Needed: 1,000,000 shafts a year for a small fan motor that turns at up to 3,000 rpm. All positions are along the axis, from the middle of the rotor.

- Rotor: a steel stack from -7 to 7, with a 4.00 mm bore. It must run true, since the air gap round it is only 0.30 mm.
- Two oil-soaked bronze bearings with 4.00 mm bores, from 11.3 to 16.5 on each side; 0.01 to 0.05 mm of play.
- Loose spacers and washers between rotor and bearings, with bores of 4.2 and 4.06 mm.
- A push-on fan whose hub takes a plain round shaft of 3.95 to 4.00 mm. The shaft ends at 48 on this side.
- On the other side, nothing may pass 23.
- Loads: 13 N mm of torque, and 50 N when the fan is pulled off.
- The shaft floats by 0.2 mm each way.

One diameter serves bearings and fan: 3.97 mm gives 0.03 mm of play in the bronze and suits the hub. The shaft is C45 steel, hardened so that the journals resist wear.

It is cropped from wire and its ends get 0.5 mm chamfers, which lead it into bearings and hub. A straight knurl is then rolled under the rotor. At 4.08 mm over its crests it is a 0.08 mm press fit in the stack. It is 13 mm long and stops 0.5 mm inside each face, so it stays clear of the loose spacers. The 50 N pull loads this fit more than the torque, which puts 13 / 2 = 6.5 N on it; its grip is to be tested.

After hardening, journals and knurl crests are ground in one plunge. They share one axis, which protects the air gap.

The rear end lies at 18, so that even after float and chamfer the full diameter runs right through the bearing. The whole shaft is 66 mm long.

The part in FreeCAD (millimetres):

```python
"""Shaft. The fan is pushed on the plain long end."""

import FreeCAD as App
import Part
from FreeCAD import Vector

SHEET = 0.5
SHEETS = 28  # the dies gauge the strip and add or drop a sheet, so that a stack is within 0.25 of its height
STACK = SHEETS * SHEET
SHAFT_D, SHAFT_PLAY, SHAFT_CHAMFER = 4, 0.03, 0.5
KNURL_D, KNURL_L = 4.08, STACK - 2 * SHEET  # a straight knurl, drawn at its crests, which are ground true with the journals
SHAFT_REAR, SHAFT_FRONT = 18, 48  # from the middle of the stack

shaft = Part.makeCylinder((SHAFT_D - SHAFT_PLAY) / 2, SHAFT_REAR + SHAFT_FRONT, Vector(0, 0, -SHAFT_REAR))
rims = [e for e in shaft.Edges if isinstance(e.Curve, Part.Circle)]
shaft = shaft.makeChamfer(SHAFT_CHAMFER, rims)
knurl = Part.makeCylinder(KNURL_D / 2, KNURL_L, Vector(0, 0, -KNURL_L / 2))

result = shaft.fuse(knurl).removeSplitter()
Part.show(result)
```
